Two diaphragms of an air-driven pump move together on this part. It slides 23 mm each way from mid-stroke in two bronze bushes of 25 mm bore, which fill the middle 70 mm. A rubber lip seal follows each bush, out to 42 mm from the middle. Beyond the seals, a flat plate bears on each end of the part, and the two bearing faces must be 178.8 mm apart. A 1/2-20 stud comes through each plate, reaches 19.9 mm into the part, and is tightened to 36 N m. The worst pull is 10.5 kN, when the pump runs dry on 7 bar. It makes up to 180 strokes a minute in moist shop air, and at assembly it is pushed through the seals. We need 4,000 a year.

The surface has to run for millions of strokes under rubber lips and in bronze, and moist air must not rust it. Stainless 420 can be hardened, so I turn the rod from bar, harden it to 45 HRC and grind it to 24.93 mm. That leaves 0.07 mm of play in the bushes.

Each end is tapped 1/2-20 to 24 mm, about 4 mm deeper than the stud reaches, so the plate clamps before the stud bottoms. The drilled hole goes on to 30 mm to give the tap room. Round the thread there is still 361 mm² of steel, which 10.5 kN loads to 29 MPa. The ends taper by 1 mm in radius over 3 mm, so the rod passes through the seals without cutting them. The length is the 178.8 mm between the plates.

The part in OpenSCAD (millimetres):

```openscad
// Rod.

$fn = 96;

UNF_1_2 = 12.7;
AIR_FACE = 96.4;
ROD_D = 25;
ROD_THREAD = 24;
PLATE_T = 7;
ROD_END = AIR_FACE - PLATE_T;

ROD_LAND = ROD_D - 0.07;
ROD_HOLE = 30;

r = ROD_LAND / 2;
tap = UNF_1_2 / 2;
end = [
    [0, ROD_END - ROD_HOLE - 3.4],
    [5.7, ROD_END - ROD_HOLE],
    [5.7, ROD_END - ROD_THREAD],
    [tap, ROD_END - ROD_THREAD],
    [tap, ROD_END],
    [r - 1, ROD_END],
    [r, ROD_END - 3],
];

module rod() {
    rotate_extrude()
        polygon(concat(
            end,
            [for (i = [len(end) - 1 : -1 : 0]) [end[i][0], -end[i][1]]]
        ));
}

rod();
```
